This wheel drives a rubber-free link track of 19 mm pitch on a small outdoor robot, with 3.8 N m at most and 140 rpm. Measured outward from the track's middle plane, the links have 8 mm hinge knuckles and 6 mm wide tooth pockets at -21 and +21 mm, and 4 mm wide guide horns in the middle that reach 10 mm inside the pin line; the 9.9 mm drive shaft ends at -10 mm, has a flat 3.5 mm from its axis over its last 31 mm and an M4 thread in its end, and the hull's side stands at -46 mm. One turn must move the track 209 mm, in mud and rain, and 20 wheels are needed a year.

A travel of 209 mm at 19 mm pitch means eleven teeth, with the pins on a 33.7 mm radius. Two toothed discs, each 4 mm thick, leave 1 mm on either side in the pockets. The 38 mm drum between them stays about 3 mm below the guide horns.

At twenty a year I print it in PA12, so discs, drum, hub and D-shaped bore come out as one piece without tooling. The nylon bore is the critical spot. It grips 30 mm of the flat, and at 3.8 N m the edge pressure is 3 x 3,800 / (3.5² x 30) = 31 MPa, which is why the hub reaches back to -42 mm.

A 4 mm web closes the bore at the shaft's end and takes the M4 screw. The drum is open outside it, so a key reaches the screw.

The part in CadQuery (millimetres):

```python
"""Sprocket."""

import math
import cadquery as cq

CLEAR = {2.5: 2.9, 3: 3.4, 4: 4.5, 5: 5.5}  # ISO 273 medium
TRACK_Y = 138
LINK_PITCH = 19
KNUCKLE_D = 8
SPROCKET_TEETH = 11
SPROCKET_R = LINK_PITCH / 2 / math.sin(math.pi / SPROCKET_TEETH)
TOOTH_ROW, TOOTH_W, TOOTH_TIP_R = 21, 4, 35.6
SPROCKET_HUB_D, SPROCKET_HUB_IN, SPROCKET_WEB, DRUM_D, DRUM_BORE = 24, 42, 4, 38, 32
OUTPUT_D = 10
OUTPUT_FLAT = 3.5
OUTPUT_END_Y = 128

seat, stop = KNUCKLE_D / 2 + 0.3, OUTPUT_END_Y - TRACK_Y
drum_end = TOOTH_ROW + TOOTH_W / 2

# Toothed disc
disc_plane = cq.Workplane("XY", origin=(0, 0, TOOTH_ROW - TOOTH_W / 2))
gap = (
    disc_plane.moveTo(6, -seat * 0.866 - 4.7)
    .lineTo(-seat / 2, -seat * 0.866)
    .threePointArc((-seat, 0), (-seat / 2, seat * 0.866))
    .lineTo(6, seat * 0.866 + 4.7)
    .close()
    .extrude(TOOTH_W)
    .val()
)
gaps = (
    cq.Workplane("XY")
    .polarArray(SPROCKET_R, 90, 360, SPROCKET_TEETH)
    .eachpoint(lambda loc: gap.moved(loc))
)
windows = (
    disc_plane.polarArray(24.5, 90 + 180 / SPROCKET_TEETH, 360, SPROCKET_TEETH)
    .circle(3)
    .extrude(TOOTH_W)
)
disc = disc_plane.circle(TOOTH_TIP_R).extrude(TOOTH_W).cut(gaps).cut(windows)

# Drum between the discs, with the hub on its inner end
sprocket = (
    cq.Workplane("XY", origin=(0, 0, -drum_end))
    .circle(DRUM_D / 2)
    .extrude(2 * drum_end)
    .union(disc)
    .union(disc.mirror("XY"))
)
hub_plane = cq.Workplane("XY", origin=(0, 0, -SPROCKET_HUB_IN))
sprocket = sprocket.union(
    hub_plane.circle(SPROCKET_HUB_D / 2).extrude(SPROCKET_HUB_IN - TOOTH_ROW)
)
sprocket = sprocket.cut(
    cq.Workplane("XY", origin=(0, 0, stop + SPROCKET_WEB))
    .circle(DRUM_BORE / 2)
    .extrude(drum_end - stop - SPROCKET_WEB)
)

# D bore
bore_r, flat_y = OUTPUT_D / 2 + 0.05, OUTPUT_FLAT + 0.1
flat_x = math.sqrt(bore_r**2 - flat_y**2)
sprocket = sprocket.cut(
    hub_plane.moveTo(-flat_x, flat_y)
    .threePointArc((0, -bore_r), (flat_x, flat_y))
    .close()
    .extrude(SPROCKET_HUB_IN + stop)
)
sprocket = sprocket.cut(hub_plane.circle((OUTPUT_D + 0.8) / 2).extrude(2))

# Screw hole through the web
sprocket = sprocket.cut(
    cq.Workplane("XY", origin=(0, 0, stop)).circle(CLEAR[4] / 2).extrude(SPROCKET_WEB)
)

result = sprocket
```
